- Datum: x right of the centre plane (seen from the front), z above the bench; front face at y 334.5.
- This back wall of a benchtop analyzer carries 0.9 kg of electrics and pumps, and earths the painted covers.
- M4 threads ahead of it: floor x ±110, z 21; inner wall x 29.5, z 60, 230, 370.
- Covers overlap its rear with M4 holes: top x ±100, z 399; sides x ±148, z 45, 205, 365.
- The side panels' top flanges, 1 mm thick at z 394, from x ±143 outward, slide 6 mm back through its plane.
- Mains inlet 27.1 x 47.1 high at (-115, 70), M3 screws 40 apart; earth stud M4 at (-115, 130).
- Fan 80 mm at (-70, 335), holes 71.5 square; fingers stay out.
- Supply at (-32, 130): M3, 77 wide, 117 high.
- Pumps at (130, 240), (130, 335): M4 studs 38 apart.
- M8 hose ports, 6.6 across flats: (122, 150), (122, 100). M12 socket: (122, 60).
- Yearly: 2,000.

Most of this panel is a pattern of holes, which suits a turret punch; a brake then folds the sides. The sheet is 1.5 mm galvanised steel, and its faces stay unpainted so that the covers' screws and the earth stud meet bare metal. The covers' own paint insulates, so each of their screws needs a toothed washer under its head, which cuts through to the steel and earths the cover.

- **Threads:** the covers' M4 screws go into collars drawn from the sheet, because nuts inside couldn't be reached once the case is closed. The inlet's M3 screws have collars too.
- **Hose ports:** the holes are 8.3 x 6.9 mm, not round. They catch the ports' flats, so a port can't turn when a hose is twisted on.
- **Fan:** 18 slots of 26 x 4 mm let air out and are too narrow for a finger.
- **Notches:** at z 393 to 395 the sheet is cut back to x ±140. Without these notches the side panels' top flanges would strike it as they slide.
- **Sides:** flanges 11 mm deep stiffen the long edges.

Outer cut edges are brushed to a 0.2 mm chamfer, as hands reach here for plugs and hoses.

The model, in CadQuery:

```python
"""Rear panel."""

import math
import cadquery as cq

CLEAR = {2: 2.4, 2.5: 2.9, 3: 3.4, 4: 4.8}

HALF, DEPTH, FLOOR, TOP, SEAM = 160, 337, 10, 410, 395
T = 1.5
SKIN = 1
COLLAR = 1.3
SIDE = HALF - SKIN
REAR_Y = DEPTH - SKIN
LEDGE = SEAM - 2
EDGE_BREAK = 0.2  # on the cut edges of the outer panels
WALL = 41  # right face of the inner wall

# places on the panel, as (x, z)
PUMPS = [(130, 240), (130, 335)]  # waste, mixing air
SUPPLY = (-32, 130)
INLET, FAN, FAN_HOLES = (-115, 70), (-70, 335), 71.5
EARTH, LUERS = (-115, 130), [(122, 150), (122, 100)]
FLOAT_SOCKET = [(122, 60)]
REAR_BASE, REAR_WALL = [(-110, 21), (110, 21)], [(WALL - 11.5, z) for z in (60, 230, 370)]
RIGHT_SCREWS, LEFT_SCREWS = ([(x, z) for z in (45, 205, 365)] for x in (148, -148))
TOP_SCREWS = [(-100, 399), (100, 399)]
PUMP_STUDS = [(x + dx, z) for x, z in PUMPS for dx in (-19, 19)]
PANEL_SCREWS = TOP_SCREWS + RIGHT_SCREWS + LEFT_SCREWS
SUPPLY_SCREWS = [(SUPPLY[0] + dx, SUPPLY[1] + dz) for dx in (-38.5, 38.5) for dz in (-58.5, 58.5)]
INLET_SCREWS = [(INLET[0] + dx, INLET[1]) for dx in (-20, 20)]
FAN_SCREWS = [(FAN[0] + dx * FAN_HOLES / 2, FAN[1] + dz * FAN_HOLES / 2) for dx in (-1, 1) for dz in (-1, 1)]

edge_break = EDGE_BREAK

y0, y1, x = REAR_Y - T, REAR_Y, SIDE
bend = x - 2 * T  # where the side flanges begin to bend


def block(x0, x1, y0, y1, z0, z1):
    return cq.Workplane("XY", origin=(x0, y0, z0)).box(x1 - x0, y1 - y0, z1 - z0, centered=False)


def rods(places, d, y, length):
    """Rods that run forward from y."""
    return cq.Workplane("XZ", origin=(0, y, 0)).pushPoints(places).circle(d / 2).extrude(length)


def holes(places, d):
    return rods(places, d, y1 + 1, T + 3)


def opening(body, place, width, height):
    """Cuts a rectangular window whose straight edges are broken on both sides, each up to the corners."""

    def section(size):
        h, e = size / 2, edge_break
        return [
            (-h - e, y0), (h + e, y0), (h, y0 + e), (h, y1 - e),
            (h + e, y1), (-h - e, y1), (-h, y1 - e), (-h, y0 + e),
        ]

    origin = (place[0], 0, place[1])
    upright = cq.Workplane("XY", origin=origin).polyline(section(width)).close().extrude(height / 2, both=True)
    level = cq.Workplane("ZY", origin=origin).polyline(section(height)).close().extrude(width / 2, both=True)
    return body.cut(upright).cut(level)


def collars(body, places, m):
    """Tapped collars, drawn forward out of the sheet."""
    return body.union(rods(places, m + T, y0, COLLAR)).cut(rods(places, m, y1 + 1, T + COLLAR + 2))


# flat sheet with the fan's vents
vents = (
    cq.Workplane("XZ", origin=(FAN[0], y1 + 1, FAN[1]))
    .rarray(30, 7, 2, 9)
    .slot2D(26, 4)
    .extrude(T + 2)
)
panel = block(-bend, bend, y0, y1, FLOOR, TOP - 4).cut(vents).edges("not |Y").chamfer(edge_break)

# square edges where the flanges join, and slits above them
for s in (-1, 1):
    middle = s * (bend - 2)
    panel = panel.union(block(middle - 2, middle + 2, y0, y1, 30, LEDGE))
    panel = opening(panel, (s * 150, (LEDGE + SEAM) / 2), 20, SEAM - LEDGE)

# side flanges
c = math.sqrt(0.5)
flange = (
    cq.Workplane("XY", origin=(0, 0, 30))
    .moveTo(bend, y1)
    .threePointArc((bend + 2 * T * c, y1 - 2 * T + 2 * T * c), (x, y1 - 2 * T))
    .lineTo(x, y1 - 11)
    .lineTo(x - T, y1 - 11)
    .lineTo(x - T, y1 - 2 * T)
    .threePointArc((bend + T * c, y1 - 2 * T + T * c), (bend, y0))
    .close()
    .extrude(LEDGE - 30)
    .edges("%CIRCLE or (|Z and <Y) or (|Y and (not <X))")
    .chamfer(edge_break)
)
panel = panel.union(flange).union(flange.mirror("YZ"))

# windows
panel = opening(panel, INLET, 27.5, 47.5)
for place in LUERS:
    panel = opening(panel, place, 6.9, 8.3)

panel = (
    panel.cut(holes(REAR_BASE + REAR_WALL + FAN_SCREWS, CLEAR[4]))
    .cut(holes(SUPPLY_SCREWS, CLEAR[3]))
    .cut(holes([EARTH] + PUMP_STUDS, 4))
    .cut(holes(FLOAT_SOCKET, 12.2))
)
panel = collars(panel, PANEL_SCREWS, 4)
panel = collars(panel, INLET_SCREWS, 3)

result = panel
```
